- A light bar shines forward through a four-sided opening in the sloping front of a robot's sheet-steel roof. This part closes the opening.
- Corners of the opening, in mm from the lower inner one: (0, 0), (343, 0), (385, 104), (36, 88).
- The mirrored opening on the other side of the roof needs one too.
- It fits from inside, against a foam gasket on 2 mm sheet. There are 15 mm of flat sheet free all round. M4 screws hold it, through 4.5 mm holes in the sheet that match the pane's.
- The light must pass, but the inside shouldn't show by day.
- Sun, rain, hail and brushing leaves; -10 to 40 °C.
- 80 a year, both sides together.

Tinted acrylic passes the lamp's light and hides what is behind it. It stands up to sun and is cut cleanly by laser, so an odd four-sided shape costs no tool.

The pane is 3 mm thick and flat, with nothing on either face. Turned over, it fits the mirrored opening, so one piece serves both sides.

It laps the opening by 14 mm all round, inside the 15 available. That leaves a band for the gasket, with a screw hole in the middle of the band at each corner. The holes are 4.5 mm for M4, because acrylic grows more than steel and needs some play. The outer corners are rounded to 5 mm, as sharp ones start cracks.

The part in build123d (millimetres):

```python
"""Lamp window. The opening's lower inner corner lies at (150, -124); x runs outward from it, y up the slope."""

from math import hypot
from build123d import *

PANE_T = 3
PANE_LAP = 14
PANE_SLIDE = 2  # a long pane is located by its middle screws; in heat and frost it slides under the others, in slots
LAMP_WINDOW = [(150, -124), (493, -124), (535, -20), (186, -36)]
SIDE_WINDOW = [(-169, -122), (169, -122), (213, -20), (-213, -20)]
REAR_WINDOW = [(-393, -76), (393, -76), (409, -28), (-409, -28)]
CLEAR = {3: 3.4, 4: 4.5, 5: 5.5, 6: 6.6, 8: 9, 10: 11, 12: 13.5, 16: 17.5, 20: 22}  # clearance holes; a hole at a thread's own size is tapped


def holes(points, d):
    """Round holes in the open sketch."""
    with Locations(*points):
        Circle(d / 2, mode=Mode.SUBTRACT)


def outline(points, r=0, mode=Mode.ADD):
    """A polygon with rounded corners in the open sketch."""
    face = Face(Wire.make_polygon([(*p, 0) for p in points]))
    add(face.fillet_2d(r, face.vertices()) if r else face, mode=mode)


def grown(points, by):
    """The polygon with its edges moved outward; by is one amount, or one for each edge."""
    count = len(points)
    by = by if isinstance(by, list) else [by] * count
    edges = [(points[k], points[(k + 1) % count]) for k in range(count)]
    turn = 1 if sum(a[0] * b[1] - b[0] * a[1] for a, b in edges) > 0 else -1
    lines = []
    for (a, b), amount in zip(edges, by):
        length = hypot(b[0] - a[0], b[1] - a[1])
        nx, ny = turn * (b[1] - a[1]) / length, turn * (a[0] - b[0]) / length
        lines.append((nx, ny, nx * a[0] + ny * a[1] + amount))
    return [((p[2] * q[1] - q[2] * p[1]) / (p[0] * q[1] - q[0] * p[1]), (p[0] * q[2] - q[0] * p[2]) / (p[0] * q[1] - q[0] * p[1]))
            for p, q in zip(lines[-1:] + lines, lines)]


def pane_screws(window):
    """At the corners, and along the edges of the long panes."""
    corners = grown(window, PANE_LAP / 2)
    between = (-200, 0, 200) if window is REAR_WINDOW else (0,) if window is SIDE_WINDOW else ()
    return corners + [(u, v) for _, v in corners[::2] for u in between]


def pane_outline(window):
    outline(grown(window, PANE_LAP), 5)
    holes(pane_screws(window), CLEAR[4])


def pane(window, slotted=False):
    with BuildSketch() as sheet:
        pane_outline(window)
        if slotted:
            with Locations(*[(u, v) for u, v in pane_screws(window) if u]):
                SlotCenterToCenter(PANE_SLIDE, CLEAR[4], mode=Mode.SUBTRACT)
    extrude(sheet.sketch, PANE_T / 2, both=True)


with BuildPart() as window:
    pane(LAMP_WINDOW)

result = window.part
```
